- The visible front of a rack power module, through which its fan draws air.
- Datum: lower left corner, seen from the front (x, z). The case behind is 114 wide and 41 high; modules repeat every 127.
- The shelf's M3 thread is at (120, 20.5). A captive screw for it has a ferrule that presses into a 5.6 hole.
- A steel wall lies directly behind. Handle screws, M3, pass at (22, 35.5) and (104, 35.5), with a 100 N pull.
- Two weld studs, M3 x 8, on the plate's back at (33, 7) and (104, 7) earth it to that wall and clamp its lower edge.
- Fan: 38 bore, centre (58.5, 20.5). One fan screw, 4 mm with a 5.8 head of 90°, enters from the front at (74.5, 36.5) and must end flush.
- Three lamp clips with 6.35 necks at x 12, z 11.3, 20.5 and 29.7.
- Air 3.8 l/s or more, to carry off 90 W at a 20 K rise; no 12 mm finger may pass.
- Indoors, handled often; 20,000 a year.

Flat 1.52 mm steel, stamped in a progressive die and powder coated, gives a stiff front with no bends. It is 126 mm wide, so its right end forms an ear that reaches the shelf's thread and leaves 1 mm to the next module.

The grille is three rings of slots, 3.6 mm wide, crossed by four diagonal spokes. That opens about 700 mm², so 3.8 l/s enters at 5.4 m/s, and no finger passes. The webs between rings are 1.7 mm and the spokes 1.8 mm, both more than the sheet's thickness, which the punches need.

The lamp holes are 6.5 mm: 0.06 mm of powder on each side still leaves 6.38 mm for the 6.35 mm necks. The fan screw's countersink is 0.7 mm deep, about half the plate. Outer corners have a 2 mm radius, so they do not catch hands.

The program draws the plate without its two earth studs. They are welded on before coating, with their threads masked, because powder insulates.

The part in CadQuery (millimetres):

```python
"""Faceplate."""

import cadquery as cq

WIDTH = 114
HEIGHT = 41
CORNER_R = 0.6
CLEAR_D = 3.4
FACE_T = 1.52
FACE_W = 126
FACE_R = 2
EAR_H = 40.2
FAN_SIZE = 40
FAN_PITCH = 32
FAN_CLEAR_D = 4.4
FAN_HEAD_D = 5.8
FAN_CONE = 90
FAN_X = 58.5
FAN_Z = HEIGHT / 2
FAN_SCREWS = [(FAN_X + i * FAN_PITCH / 2, FAN_Z + k * FAN_PITCH / 2) for i in (1, -1) for k in (1, -1)]
GRILLE_RINGS, GRILLE_SLOT, SPOKE = (6.1, 11.4, 16.7), 3.6, 1.8
LAMP_X = 12
LAMP_PITCH = 9.2
LAMP_HOLE = 6.5
LAMPS = [(LAMP_X, HEIGHT / 2 + k * LAMP_PITCH) for k in (1, 0, -1)]
HANDLE_SPAN = 82
HANDLE_Z = 35.5
HANDLE_FEET = [(FACE_W / 2 + i * HANDLE_SPAN / 2, HANDLE_Z) for i in (-1, 1)]
CAPTIVE = ((WIDTH + FACE_W) / 2, HEIGHT / 2)
CAPTIVE_HOLE = 5.6


def make_grille():
    centre = (FAN_X, 0, FAN_Z)
    grille = cq.Workplane("XZ", origin=centre)
    for r in GRILLE_RINGS:
        ring = (
            cq.Workplane("XZ", origin=centre)
            .circle(r + GRILLE_SLOT / 2)
            .circle(r - GRILLE_SLOT / 2)
            .extrude(-FACE_T)
        )
        grille = grille.union(ring)
    for angle in (45, -45):
        spoke = (
            cq.Workplane("XZ", origin=centre)
            .transformed(rotate=(0, 0, angle))
            .rect(FAN_SIZE, SPOKE)
            .extrude(-FACE_T)
        )
        grille = grille.cut(spoke)
    return grille.edges("|Y").filter(lambda e: abs(e.Center().z - FAN_Z) > SPOKE).fillet(CORNER_R)


plate = (
    cq.Workplane("XZ")
    .polyline([(0, 0), (FACE_W, 0), (FACE_W, EAR_H), (WIDTH + 1, EAR_H), (WIDTH, HEIGHT), (0, HEIGHT)])
    .close()
    .extrude(-FACE_T)
    .edges("|Y")
    .filter(lambda e: abs(e.Center().x - WIDTH) > 2)
    .fillet(FACE_R)
    .cut(make_grille())
)

result = (
    plate
    .pushPoints(LAMPS).hole(LAMP_HOLE)
    .pushPoints(HANDLE_FEET).hole(CLEAR_D)
    .pushPoints([CAPTIVE]).hole(CAPTIVE_HOLE)
    .pushPoints(FAN_SCREWS[:1]).cskHole(FAN_CLEAR_D, FAN_HEAD_D, FAN_CONE)
)
```
